The job is the top sheet of a pneumatic control box that rides on a swinging jib. It closes the box against drips and dust, and holds the upper end of the door's hinge.

Seen from the front, with the middle of the box's back edge as zero: the shell is 300 mm wide and 195 mm deep, of 1.5 mm stainless sheet. The door hangs in front of it, with its outer face at 217. It turns on an upright M4 screw, 140 mm to the left and 208.5 mm forward. A second M4 screw, 30 mm to the left and 172 mm forward, holds the stay that stops the door when open.

The door weighs about 2 kg and gets pushed against its stay. Nothing may stand out past the door's face. Make it for 200 boxes a year.

The hinge lies 13.5 mm in front of the shell, so a plain rectangle would not reach it. The roof therefore grows an ear at its front left corner, 18 mm wide, which runs back to the front edge on a slope. It leaves 8 mm from the pivot's centre to the ear's front edge, and ends 0.5 mm behind the door's face.

The sheet is 2 mm 304, laser cut and left flat. It welds to the stainless shell without a change of metal and needs no paint. A separate hinge would add parts and screws for a 2 kg door.

The outline otherwise matches the shell, 300 × 195 mm, with 3 mm corner radii. Two 4.3 mm holes fit the M4 screws closely, so the door hangs true.

CAD program (CadQuery, mm):

```python
"""Box roof."""

import cadquery as cq

BOX_W = 300
BOX_DEEP = 195
BOX_T = 1.5
BOX_LID_T = 2
DOOR_W = 298
DOOR_DEEP = 18
DOOR_GAP = 4
DOOR_FACE = BOX_DEEP + DOOR_GAP + DOOR_DEEP
PIVOT_X = 9 - DOOR_W / 2
PIVOT_IN = 8.5
PIVOT_HOLE = 4.3
PIVOT_EAR = 8
STAY_ROOF_PIN = (-30, -172)
PIVOT_AT = (PIVOT_X, PIVOT_IN - DOOR_FACE)


def box_lid():
    x, y = PIVOT_AT
    return (
        cq.Workplane("XY")
        .polyline([(BOX_W / 2, 0), (-BOX_W / 2, 0), (-BOX_W / 2, y - PIVOT_EAR), (x + PIVOT_EAR, y - PIVOT_EAR), (x + 3 * PIVOT_EAR, -BOX_DEEP),
                   (BOX_W / 2, -BOX_DEEP)])
        .close()
        .extrude(BOX_LID_T)
        .edges("|Z")
        .fillet(2 * BOX_T)
        .faces(">Z")
        .workplane(origin=(0, 0, 0))
        .pushPoints([PIVOT_AT])
        .hole(PIVOT_HOLE)
    )


roof = (
    box_lid()
    .faces(">Z")
    .workplane(origin=(0, 0, 0))
    .pushPoints([STAY_ROOF_PIN])
    .hole(PIVOT_HOLE)
)

result = roof
```
